- Holds the large front glass of a telecentric lens and joins it to the rear of the lens.
- Datum: z = 0 at the front rim.
- Glass, 30 mm across: a doublet, a spacer and a singlet, loaded from the front. The singlet's rear face must be stopped at z = 20.8 on a 28 mm circle. Light there is 25 mm across.
- Retaining ring: M32 x 0.5 male thread at z = 4.7 to 8.2, with a plain 31 mm rim ahead of it. An M2 screw at z = 3 locks the rim.
- Rear neighbour: shoulder at z = 57, pilot 34.44 mm across and 1.8 mm long, then an M34 x 0.75 male thread forward to z = 49.5.
- Outside diameter: 42 mm at most. Low mass matters.
- A hand may lean on the rim with 50 N. Dry indoor air; stray light is harmful.
- 1,000 a year.

Aluminium 6061-T6, because at 15.2 cm³ the barrel weighs 41 g, where brass would weigh 129 g. It is turned from tube in two chuckings, one from each end, and black anodised.

From the front, a 32.5 mm mouth leads to the M32 thread, a relief groove and a 30.04 mm bore, which leaves the glass 0.04 mm of play. A lip with a 28 mm opening stops the singlet. It is 1.5 mm thick and clear of the 25 mm light cone.

Behind the lip the bore opens at 45 degrees to 32.5 mm. This saves weight and can be bored from the open rear end. Thread and 34.5 mm pilot follow.

The outside is 37 mm, which leaves 1.25 mm of wall at the pilot. The load there is 50 x 55 = 2,750 N mm, only about 2 MPa. At the lock screw the wall is 2.25 mm, all of it used for the M2 thread.

The model, in build123d:

```python
"""Front barrel."""

import math
from collections import namedtuple
from build123d import *

Thread = namedtuple("Thread", "d pitch start end male")
Groove = namedtuple("Groove", "floor mouth start end")  # diameters, and its two walls along the axis


def sag(radius, d):
    """How far a spherical face lies behind its vertex at diameter d."""
    return radius - math.copysign(math.sqrt(radius**2 - d**2 / 4), radius)


BARREL_D, BARREL_L = 37, 57
EDGE, LEAD = 0.2, 0.3  # broken edges, lead-in chamfers
FRONT_D = 30
FRONT_CLEAR = 28
FRONT_SINGLET_X, FRONT_SINGLET_R, FRONT_SINGLET_T = 17.5, (160, -141), 4  # N-BK7
PLAY = 0.04
FRONT_SEAT_X = FRONT_SINGLET_X + FRONT_SINGLET_T + sag(FRONT_SINGLET_R[1], FRONT_CLEAR)
BARREL_MOUTH, BARREL_ROOM, BARREL_PILOT, BARREL_PILOT_L, SEAT_LIP = 32.5, 32.5, 34.5, 2, 1.5
FRONT_BORE = FRONT_D + PLAY
BARREL_FRONT_THREAD = Thread(32, 0.5, 4.5, 9, False)
BARREL_REAR_THREAD = Thread(34, 0.75, 49, BARREL_L - BARREL_PILOT_L, False)
BARREL_FRONT_RELIEF = Groove(BARREL_MOUTH, FRONT_BORE, BARREL_FRONT_THREAD.end, BARREL_FRONT_THREAD.end + 1)
BARREL_REAR_RELIEF = Groove(34.3, BARREL_ROOM, BARREL_REAR_THREAD.start - 1.5, BARREL_REAR_THREAD.start)
BARREL_OUTSIDE = [(BARREL_D - 1.2, 0), (BARREL_D, 0.6), (BARREL_D, BARREL_L - EDGE), (BARREL_D - 2 * EDGE, BARREL_L)]
BARREL_FRONT_INSIDE = [
    (BARREL_MOUTH + 2 * LEAD, 0), (BARREL_MOUTH, LEAD), (BARREL_MOUTH, BARREL_FRONT_THREAD.start - 0.25),
    (BARREL_FRONT_THREAD.d, BARREL_FRONT_THREAD.start), (BARREL_FRONT_THREAD.d, BARREL_FRONT_RELIEF.end),
    (FRONT_BORE + 2 * LEAD, BARREL_FRONT_RELIEF.end), (FRONT_BORE, BARREL_FRONT_RELIEF.end + LEAD),
    (FRONT_BORE, FRONT_SEAT_X), (FRONT_CLEAR, FRONT_SEAT_X), (FRONT_CLEAR, FRONT_SEAT_X + SEAT_LIP)]
BARREL_REAR_INSIDE = [
    (BARREL_ROOM, FRONT_SEAT_X + SEAT_LIP + (BARREL_ROOM - FRONT_CLEAR) / 2), (BARREL_ROOM, BARREL_REAR_RELIEF.start),
    (BARREL_REAR_THREAD.d, BARREL_REAR_RELIEF.start), (BARREL_REAR_THREAD.d, BARREL_REAR_THREAD.end - 0.25),
    (BARREL_PILOT, BARREL_REAR_THREAD.end), (BARREL_PILOT, BARREL_L - LEAD), (BARREL_PILOT + 2 * LEAD, BARREL_L)]
LOCK_D = 2
BARREL_LOCK_X = 3
BARREL_LOCK_ANGLE = 0
BARREL_LOCK_L = 3


def half_section(outside, inside, plane=Plane.XZ):
    """Half of a turned piece, from (diameter, z) points that run from front to rear."""
    with BuildSketch(plane) as section:
        Polygon(*[(d / 2, z) for d, z in outside + inside[::-1]], align=None)
    return section.sketch


def groove_section(groove, flank=0):
    """A groove's section; flank 1 opens its walls at 45 degrees."""
    spread = flank * abs(groove.mouth - groove.floor) / 2
    return half_section([(groove.mouth, groove.start - spread), (groove.mouth, groove.end + spread)],
                        [(groove.floor, groove.start), (groove.floor, groove.end)])


def radial(angle, radius, z):
    """A plane on a turned piece, facing outward, at an angle from -x toward +y."""
    way = Vector(-math.cos(math.radians(angle)), math.sin(math.radians(angle)), 0)
    return Plane(way * radius + Vector(0, 0, z), x_dir=(0, 0, 1), z_dir=way)


with BuildPart() as barrel:
    revolve(half_section(BARREL_OUTSIDE, BARREL_FRONT_INSIDE + BARREL_REAR_INSIDE), Axis.Z)
    for relief in (BARREL_FRONT_RELIEF, BARREL_REAR_RELIEF):
        revolve(groove_section(relief), Axis.Z, mode=Mode.SUBTRACT)
    with Locations(radial(BARREL_LOCK_ANGLE, BARREL_D / 2, BARREL_LOCK_X)):
        Hole(LOCK_D / 2, BARREL_LOCK_L)

result = barrel.part
```
